A small drone gimbal needs a guard round its rear, to keep fingers and grass off the moving links and to back a flat cable 12 mm wide that runs down behind it. Take the gimbal's upright axis as datum, y to the rear and z up.

The guard hangs under a fixed bracket. Two pads have their undersides at z 27, with screws at (±12.9, 12.8); the deck's underside is at z 25.6, with screws at (±6.1, 25). All four are M1.2 thread-forming screws driven from above, and their tips reach z 23.9 at the pads and 23.5 at the deck. The deck is 14.8 mm wide, with edge rails down to z 23.8 that end at y 22.8.

The links sweep a radius of 27.5 mm behind the axis. They stay below z 18 under all four screws and beyond 12 mm to either side, and rise no higher than z 23.4 elsewhere. Cover the back down to z 8 at least, with no gap over 3 mm. Overall width may be 45 mm. It carries only handling loads. We need 300,000 a year.

The guard is a thin hood with no moving fit, so it is one PA6-GF30 moulding with 0.9 mm walls. Its back stands at y 30.7, so the inner face at 29.8 clears the 27.5 mm sweep by 2.3 mm. It is about 37 mm wide.

The roof slopes down to rounded eaves and is notched round the deck's rails. Two posts rise to the pads at z 27. Four bosses with 1 mm pilot holes run down to z 23.4, just past the screws' tips, which stay hidden.

The back is divided into two legs and a centre tongue by slots 2 to 3 mm wide. The tongue is about 15 mm wide, so it backs the whole cable, and ends at z 7.5; the legs go down to 4.7.

Walls drafted 0.6° widen downward, so a plain two-plate tool fills the hood with its core and needs no slide; the legs flex to free the 0.2 mm pips on their inner faces.

The model, in build123d:

```python
"""Leg frame."""

import math
from build123d import *

PILOT_D = 1
DECK_W = 14.8
DECK_UNDER = 25.6
RAIL_END = 22.8
DECK_SCREW = (6.1, 25)  # the leg frame's rear screws
REAR_EYE = (12.9, 9, 27.45)
EYE_T = 0.9
POST_Y, POST_D, POST_BOSS_D, POST_UNDER = 12.8, 3.6, 2.8, 23.4
ROOF_FLAT, EAVES_X, EAVES_Z, EAVES_R, FRAME_DRAFT = 12, 18.6, 22.6, 1.2, 0.6
FRAME_WALL, FRAME_BACK, FRAME_CORNER, FLANGE_FRONT, ROOF_FRONT = 0.9, 30.7, 18, 24, 19.5
ROOF_NOTCH = RAIL_END + 0.2  # round the deck's rails
TONGUE_W, TONGUE_FOOT, LEG_IN, SLOT_TOP, LEG_FOOT, SPUR_FOOT = 15.2, 7.5, 9.8, 24.2, 4.7, -1
LEG_PIP, LEG_PIP_W, LEG_PIP_H, LEG_PIP_T = (13, 9.6), 1.8, 1, 0.2
FAR = 50  # beyond any piece
SIDES = (1, -1)


def tan(angle):
    return math.tan(math.radians(angle))


def outline(*corners):
    """A polygon through corners (u, v) or (u, v, fillet radius)."""
    with BuildSketch() as shape:
        Polygon(*[corner[:2] for corner in corners], align=None)
        for u, v, radius in (corner for corner in corners if len(corner) == 3):
            fillet(shape.vertices().sort_by_distance((u, v, 0))[0], radius)
    return shape.sketch


def symmetric(*corners):
    """The outline whose right half runs through the corners."""
    return outline(*corners, *[(-u, *rest) for u, *rest in reversed(corners)])


def disc(d, at=(0, 0)):
    with BuildSketch() as shape:
        with Locations(at):
            Circle(d / 2)
    return shape.sketch


def level(z):
    """Sketch plane (x, y) that faces up."""
    return Plane.XY.offset(z)


def across(y):
    """Sketch plane (x, z) that faces forward."""
    return Plane.XZ.offset(-y)


def beside(x):
    """Sketch plane (y, z) that faces right."""
    return Plane.YZ.offset(x)


DECK_SCREW_SPOTS = [(side * DECK_SCREW[0], DECK_SCREW[1]) for side in SIDES]


def frame_hood(inset):
    """The room under the leg frame's roof and before its back, inset from the outer faces."""
    top, back = DECK_UNDER - inset, FRAME_BACK - inset
    fall, flare = (DECK_UNDER - EAVES_Z) / (EAVES_X - ROOF_FLAT), (EAVES_X - FRAME_CORNER) / (FRAME_BACK - FLANGE_FRONT)
    with BuildPart() as hood:
        plan = symmetric((EAVES_X + flare * FLANGE_FRONT - inset, -inset), (FRAME_CORNER - inset, back, 1.6 - inset))
        extrude(level(DECK_UNDER) * plan, DECK_UNDER - SPUR_FOOT + inset, dir=(0, 0, -1))
        draft(hood.faces().filter_by(lambda face: abs(face.normal_at().Z) < 0.1), level(DECK_UNDER), FRAME_DRAFT)
        ridge = ROOF_FLAT - inset * fall / 2
        extrude(across(0) * symmetric((ridge + 20, -FAR), (ridge + 20, top - 20 * fall), (ridge, top, 6 - inset)), FAR, both=True, mode=Mode.INTERSECT)
        roof, walls = (hood.faces().filter_by(lambda face: low < face.normal_at().Z < high and face.center().Y > 1).edges() for low, high in ((0.5, 2), (-0.5, 0.5)))
        fillet([edge for edge in roof if edge in walls], EAVES_R - inset)
    return hood.part


post_x, post_top = REAR_EYE[0], REAR_EYE[2] - EYE_T / 2
prong_in, prong_out, prong_tip, shoulder = 15.6, 17.2, 7, POST_Y - POST_D / 2 - 0.4
with BuildPart() as frame:
    add(frame_hood(0))
    for side in SIDES:
        extrude(level(post_top) * disc(POST_D, (side * post_x, POST_Y)), -4, taper=-1)
    add(frame_hood(FRAME_WALL), mode=Mode.SUBTRACT)
    for side in SIDES:  # bosses under the roof hide the screws' tips
        extrude(level(post_top) * disc(POST_BOSS_D, (side * post_x, POST_Y)), POST_UNDER - post_top)
        extrude(level(post_top) * disc(PILOT_D, (side * post_x, POST_Y)), POST_UNDER - post_top, mode=Mode.SUBTRACT)
    for spot in DECK_SCREW_SPOTS:
        extrude(level(DECK_UNDER) * disc(POST_BOSS_D, spot), POST_UNDER - DECK_UNDER)
        extrude(level(DECK_UNDER) * disc(PILOT_D, spot), POST_UNDER - DECK_UNDER, mode=Mode.SUBTRACT)
    with BuildSketch(across(FRAME_BACK - FRAME_WALL + (DECK_UNDER - LEG_PIP[1]) * tan(FRAME_DRAFT) - LEG_PIP_T)):  # a pip on each leg
        with Locations(*[(side * LEG_PIP[0], LEG_PIP[1]) for side in SIDES]):
            SlotOverall(LEG_PIP_W, LEG_PIP_H)
    extrude(amount=-2 * LEG_PIP_T, taper=-45)
    extrude(symmetric(  # the roof's front edge, with a prong at each corner
        (DECK_W / 2 + 0.1, ROOF_NOTCH, 0.3), (DECK_W / 2 + 0.1, ROOF_FRONT, 1), (post_x - POST_D / 2 - 0.3, shoulder, 1), (prong_in, shoulder, 0.5), (prong_in, prong_tip, 0.7),
        (prong_out, prong_tip, 0.7), (EAVES_X - FRAME_WALL - 0.1, FLANGE_FRONT), (FAR, FLANGE_FRONT), (FAR, FAR),
    ), FAR, both=True, mode=Mode.INTERSECT)
    extrude(beside(0) * outline(  # the side flanges taper to spurs
        (0, EAVES_Z), (FLANGE_FRONT - 0.1, EAVES_Z), (FRAME_BACK - 2.4, SPUR_FOOT - 1), (0, SPUR_FOOT - 1),
    ), FAR, both=True, mode=Mode.SUBTRACT)
    with BuildSketch(across(FRAME_BACK - FRAME_WALL - 1)):  # two legs and the tongue between them
        add(symmetric((FRAME_CORNER - 0.5, SPUR_FOOT - 1), (FRAME_CORNER - 0.8, LEG_FOOT, 1.2)))
        slot = outline((TONGUE_W / 2 - 0.2, 0), (LEG_IN + 0.3, 0), (LEG_IN, SLOT_TOP - 0.5, 0.3), (TONGUE_W / 2 + 0.05, SLOT_TOP, 0.3))
        add([slot, slot.mirror(Plane.YZ), symmetric((TONGUE_W / 2, 0), (TONGUE_W / 2, TONGUE_FOOT))])
    extrude(amount=-FAR, mode=Mode.SUBTRACT)

result = frame.part
```
